- The turning shell of a brushless motor that runs flooded in slightly salty water: 0.2 N m peak, 3,000 rpm. Ten a year.
- Heights run aft from the motor's seat, on its axis.
- Inside: a 12-pole magnet ring, 32.8 mm outside, 29 mm bore, from 23 to 37 mm. It needs a magnetic path round its back, at about 0.8 T in the gap.
- The windings end at 40 mm and stay within 26 mm diameter.
- Shaft: knurled seat of 5.04 mm, running aft from a 13 mm flange whose back lies at 43.1 mm.
- A fixed cup ends at 19 mm.
- Outside: a propeller hub with a 38.5 mm bore, its end wall starting at 48.1 mm. Two M3 screws, 10 mm either side of the axis, hold it and reach 4.5 mm further in. Its end wall has two 3 mm water holes, also 10 mm either side of the axis, a quarter turn from the screws.
- Water should flow through to cool the windings.

The shell has to carry flux and survive water, so it is turned from magnetic stainless 430 and sealed in epoxy, all but the shaft's bore and the threads. Left bare and wet, those would rust, so the shaft is pressed in on epoxy and the screws go in with threadlocker.

The outside is 38 mm, a slip fit in the hub. With a 33 mm bore for the magnets, the wall is 2.5 mm. Half a pole, about 3.8 mm wide at 0.8 T, sends 1.2 T through it, which this steel still carries. A much stronger magnet would need a thicker wall.

The magnet ring slides in from the mouth at 21 mm and stops on a step at 37 mm, where the bore narrows to 31 mm, still clear of the windings. Outside, magnet seat and shaft bore are cut in one chucking, so they run true.

The 5 mm end wall fits between the shaft's flange and the hub. It holds the press seat, two M3 threads for the propeller and two 3 mm holes for water.

CAD program (CadQuery, mm):

```python
"""Rotor bell."""

import cadquery as cq

SIDES = (1, -1)  # either side of the axis
EDGE = 0.4  # lead-in chamfers
TUBE_END = 40
STATOR_Z = 23
STATOR_L = 14
SHAFT_SEAT_D = 5
BUSH_FLANGE_T = 1
END_PLAY = 0.2
THRUST_T = 2
BELL_D, BELL_BORE, BELL_STEP_D, BELL_MOUTH, BELL_END = 38, 33, 31, 21, 5  # its wall is the magnets' back iron
PROP_SCREW_R = 10
FLUSH_D = 3
THRUST_FACE = TUBE_END + BUSH_FLANGE_T + END_PLAY / 2
BELL_FLOOR = THRUST_FACE + THRUST_T
BELL_BACK = BELL_FLOOR + BELL_END
PROP_SCREWS = [(s * PROP_SCREW_R, 0) for s in SIDES]
FLUSH_HOLES = [(0, s * PROP_SCREW_R) for s in SIDES]

bell = (
    cq.Workplane("XY", origin=(0, 0, BELL_MOUTH))
    .circle(BELL_D / 2)
    .extrude(BELL_BACK - BELL_MOUTH)
    .faces(">Z")
    .edges()
    .chamfer(EDGE)
    # the magnet ring stops on the step
    .faces("<Z")
    .workplane()
    .cskHole(BELL_BORE, BELL_BORE + 2 * EDGE, 90, STATOR_Z + STATOR_L - BELL_MOUTH)
    .faces("<Z")
    .workplane()
    .hole(BELL_STEP_D, BELL_FLOOR - BELL_MOUTH)
    .faces("<Z")
    .workplane(offset=BELL_MOUTH - BELL_FLOOR)
    .cskHole(SHAFT_SEAT_D, SHAFT_SEAT_D + EDGE, 90, BELL_END)
    .faces(">Z")
    .workplane()
    .pushPoints(PROP_SCREWS)
    .hole(3)
    .faces(">Z")
    .workplane()
    .pushPoints(FLUSH_HOLES)
    .hole(FLUSH_D)
)

result = bell
```
